This piece carries the front guide of a splash-proof rod cylinder: a bought bush, 22 x 25 x 15 mm and 0.06 mm oversize outside, in which a 22 mm rod slides. Take the joint between flange and body as zero. The flange has a 36 mm bore that reaches 5 mm forward, the body one in 36 H7 that reaches 13.2 mm back. Each begins with a 1 mm lead-in. Water must not get in through the joint.

The rod seal sits in a 30 mm groove that opens into the floor of the flange's bore, and needs a wall behind it. A rubber ring, 29 mm outside, 23 inside and 3 thick, must show its face 14.2 mm behind the joint. The moving parts stop against it with up to 235 N. We need 2,000 a year.

The bush must run true to two bores at once, so outside, grooves and bush seat are turned in one chucking, from 6061 bar. The outside is 35.94 mm; the pressed bush swells it by about 0.03 mm, which still leaves a sliding fit in 36 H7.

The piece is 18 mm long. Its front face stands on the flange's floor, closes the seal's groove and passes the 235 N on. Its rear end stops 0.2 mm short of the body's floor, so flange and body meet metal to metal.

Two O-ring grooves, 33.7 mm at the root, squeeze a 1.5 mm cord to 1.15 mm. Their middles lie 2.7 mm ahead of the joint and 4 mm behind it, clear of both lead-ins. A 1 mm lip with a 23 mm bore stops the bush from creeping forward. The rubber ring is glued into a recess 1.8 mm deep and stands 1.2 mm proud.

The part in OpenSCAD (millimetres):

```openscad
// Bush housing. Its z runs to the rear from its front face, which lies 5 mm ahead of the joint.

$fn = 96;

LEAD_IN = 0.3;
FIT = 0.03;  // comes off a pilot's diameter
GLAND_W = 2.15;
GLAND_H = 1.15;
PILOT_D = 36;
GLAND_ROOT = PILOT_D - 2 * GLAND_H;
FRONT_PILOT_L = 13;
FLANGE_SEAT_L = 5;
BUSH_D = 25;
BUSH_LIP_D = 23;
BUSH_LIP_L = 1;
BUSH_SWELL = 0.03;
BUSH_HOUSING_D = PILOT_D - FIT - BUSH_SWELL;
BUSH_HOUSING_L = FLANGE_SEAT_L + FRONT_PILOT_L;
HOUSING_GLANDS = [2.3, 9];  // the middles of its O-rings: one in the flange, one in the body
FRONT_BUMPER = [29, 23, 3];  // the rubber ring's outside, bore, thickness; it is 90 Shore A
FRONT_BUMPER_SINK = 1.8;

// Half of a round piece's section, from [diameter, z] corners.
module half_section(corners) {
    polygon([for (p = corners) [p[0] / 2, p[1]]]);
}

// The groove for a pilot's O-ring, about its middle.
module gland(z) {
    half_section([
        [GLAND_ROOT, z - GLAND_W / 2],
        [PILOT_D, z - GLAND_W / 2],
        [PILOT_D, z + GLAND_W / 2],
        [GLAND_ROOT, z + GLAND_W / 2]
    ]);
}

module housing() {
    d = BUSH_HOUSING_D;
    end = BUSH_HOUSING_L;
    c = LEAD_IN;
    sink = end - FRONT_BUMPER_SINK;

    rotate_extrude()
        difference() {
            half_section([
                [BUSH_LIP_D, 0],
                [d - 2 * c, 0],
                [d, c],
                [d, end - c],
                [d - 2 * c, end],
                [FRONT_BUMPER[0], end],
                [FRONT_BUMPER[0], sink],
                [BUSH_D + 2 * c, sink],
                [BUSH_D, sink - c],
                [BUSH_D, BUSH_LIP_L],
                [BUSH_LIP_D, BUSH_LIP_L]
            ]);
            for (z = HOUSING_GLANDS)
                gland(z);
        }
}

housing();
```
